Each of a salvage boat's two swinging tools is driven by a servo on one side and turns on a pin on the other. One pin must suit both tools. 120 a year.

Along the pivot, in mm:

- First tool: a ball bearing, 4 x 8 x 3, with an inner ring 5.2 across. Only that ring may be touched.
- Second tool: a plain bush, 4 bore and 3 long, that needs 0.1 end play.
- The fixed cheek is 2.5 thick. Its near face is 0.9 from the bearing's face, or 0.65 from the pin's end stop at the bush.
- Outside the cheek is an M6 threaded body 4 high; an M6 locknut 3 high goes on beyond it.
- The pin is set from outside the cheek, and its depth must be adjustable.
- Side load: about 400 N in a hard knock, an estimate.
- Spray and pond water.

Setting the depth from outside suggests a screw with a bearing journal on its nose. The pin is turned from stainless 303, 17 long, and the journal is ground.

The journal is 3.99 in diameter and 3 long, a sliding fit in both bores. With 400 N at its middle, the bending stress at the shoulder is 400 × 1.5 / 6.2 = 97 MPa, well below the steel's yield.

The rest is M6 thread, 14 long. The gap, cheek, threaded body and locknut use up 10.4 at the ball bearing, so the end stands 3.6 proud. A slot there, 1 wide and 1.5 deep, takes a screwdriver that holds the setting while the nut is tightened.

The shoulder has a 0.5 chamfer, which reduces its flat face to 5 across. It therefore presses on the bearing's 5.2 inner ring and clears the seal. A 0.3 chamfer leads the journal in.

The model, in CadQuery:

```python
"""Idler pin. Its shoulder lies on z = 0, and the journal points up."""

import cadquery as cq

IDLER_BORE = 4
IDLER_W = 3
IDLER_PIN_D, IDLER_PIN_L, IDLER_JOURNAL, IDLER_CHAMFERS, IDLER_SLOT = 6, 17, IDLER_BORE - 0.01, (0.3, 0.5), (1, 1.5)  # M6; the journal is ground to g6

(nose, edge), journal, outer, tail = IDLER_CHAMFERS, IDLER_JOURNAL / 2, IDLER_PIN_D / 2, IDLER_W - IDLER_PIN_L

pin = (
    cq.Workplane("XZ")
    .polyline([(0, IDLER_W), (journal - nose, IDLER_W), (journal, IDLER_W - nose), (journal, 0), (outer - edge, 0), (outer, -edge),
               (outer, tail + edge), (outer - edge, tail), (0, tail)])
    .close()
    .revolve(360, (0, 0, 0), (0, 1, 0))
)
slot = (
    cq.Workplane("XY", origin=(0, 0, tail))
    .rect(2 * IDLER_PIN_D, IDLER_SLOT[0])
    .extrude(IDLER_SLOT[1])
)

result = pin.cut(slot)
```
